A lineman charges a breaker's closing spring from the ground by pulling down a ring with a hook stick. The ring hangs on an arm that turns a shaft. Positions count from the shaft's axis, with the arm level and pointing forward.
- The arm swings in an open slot, 12 mm wide, between tank and mechanism box.
- The shaft's end is 13.8 mm in diameter and 6 mm long.
- The ring, of 5 mm wire, must hang clear of the tank, which ends 202 mm forward. Nothing may reach beyond 500 mm.
- Stroke: 40° down; a spring in the box then turns the shaft back, and keeps the arm up against its stop. Fixed round stops of 22 mm stand in the slot: one 38 mm back and 21 mm down holds the arm level, one 18.7 mm forward and 43.1 mm down ends the stroke.
- At the low end the shaft needs 39 N m. The pull may be 250 N at most.
- Outdoors; 800 a year.

The slot calls for a flat arm. At 6 mm thick it has 3 mm of air on either side. It is cut by laser from S355, its tip is set by 25° on the brake, and it is zinc plated after it is welded to the shaft.

The eye lies 381 mm forward, well past the tank. At the low end that still gives about 300 mm of level reach, so 39 N m takes 130 N, about half of what is allowed.

A full pull of 250 N bends the 20 mm wide bar most just outside its hub: 250 × 371 / (6 × 20² / 6) = 232 MPa. Mild steel S235 would be at its yield point there.

Round the 14 mm bore the bar widens to 28 mm, since 20 mm would leave only 3 mm on each side of the hole. A tail reaches 46 mm back and rests on the rear stop. Past the box, the arm is cranked up by 14 mm. The eye is 8 mm wide, so the ring swings freely.

CAD program (CadQuery, mm):

```python
"""Charging lever. Flat bar with a cranked middle and a set tip; its tail rests on a stop.

The origin is on the shaft's axis, in the face toward the tank; x points forward, y up and z toward the box.
"""

from math import cos, radians, sin, tan
import cadquery as cq


def polar(radius, angle, centre=(0, 0)):
    return centre[0] + radius * cos(radians(angle)), centre[1] + radius * sin(radians(angle))


EDGE_BREAK = 0.3  # on the cut outline, which a hand meets
LEVER_W = 20
LEVER_T = 6
LEVER_BORE = 14
LEVER_CRANK, LEVER_REACH, LEVER_TIP, LEVER_TIP_BEND = (95, 150, 14), 362, 30, -25  # the crank lies past the box
LEVER_TAIL = 46
LEVER_EYE_D, LEVER_EYE_AT = 8, LEVER_TIP - 9

start, end, rise = LEVER_CRANK
half, tip = LEVER_W / 2, polar(LEVER_TIP, LEVER_TIP_BEND, (LEVER_REACH, 0))

# The section of the folded sheet, its tip bent to the tank's side (-z)
inner = LEVER_T + 1
outer = inner + LEVER_T
centre = (LEVER_REACH - inner * tan(radians(-LEVER_TIP_BEND / 2)), -inner)
normal = 90 + LEVER_TIP_BEND
middle = 90 + LEVER_TIP_BEND / 2
section = (
    cq.Workplane("XZ")
    .moveTo(-LEVER_TAIL - 2, 0)
    .lineTo(centre[0], 0)
    .threePointArc(polar(inner, middle, centre), polar(inner, normal, centre))
    .lineTo(*tip)
    .lineTo(*polar(LEVER_T, normal, tip))
    .lineTo(*polar(outer, normal, centre))
    .threePointArc(polar(outer, middle, centre), (centre[0], LEVER_T))
    .lineTo(-LEVER_TAIL - 2, LEVER_T)
    .close()
    .extrude(2 * LEVER_W, both=True)
)

# The cranked outline, seen from the box
outline = (
    cq.Workplane("XY")
    .polyline([
        (-LEVER_TAIL, -half), (start, -half), (end, rise - half), (tip[0] + LEVER_T, rise - half),
        (tip[0] + LEVER_T, rise + half), (end, rise + half), (start, half), (-LEVER_TAIL, half),
    ])
    .close()
    .extrude(LEVER_TIP, both=True)
    .edges("|Z")
    .filter(lambda e: start - 1 < e.Center().x < end + 1)
    .fillet(20)
    .edges("|Z and <X")
    .fillet(3)
)

lever = (
    section.intersect(outline)
    .edges()
    .filter(lambda e: e.Center().x > tip[0] - LEVER_T and abs(e.Length() - LEVER_T) < 0.01)
    .fillet(5)
    .union(cq.Workplane("XY").circle(LEVER_BORE / 2 + LEVER_T + 1).extrude(LEVER_T))
)

# Break the cut outline on both faces: all edges but those through the thickness and the full-width bend lines
lever = (
    lever.edges()
    .filter(lambda e: all(abs(e.Length() - size) > 1e-3 for size in (LEVER_T, LEVER_W)))
    .chamfer(EDGE_BREAK)
)

# Bore in the hub and eye square to the tip
lever = lever.cut(cq.Workplane("XY").circle(LEVER_BORE / 2).extrude(LEVER_T))
eye = polar(LEVER_EYE_AT, LEVER_TIP_BEND, (LEVER_REACH, 0))
along, square = polar(1, LEVER_TIP_BEND), polar(1, normal)
eye_plane = cq.Plane(
    origin=(eye[0], rise, eye[1]),
    xDir=(along[0], 0, along[1]),
    normal=(square[0], 0, square[1]),
)
lever = lever.cut(cq.Workplane(eye_plane).circle(LEVER_EYE_D / 2).extrude(2 * LEVER_T, both=True))

result = lever
```
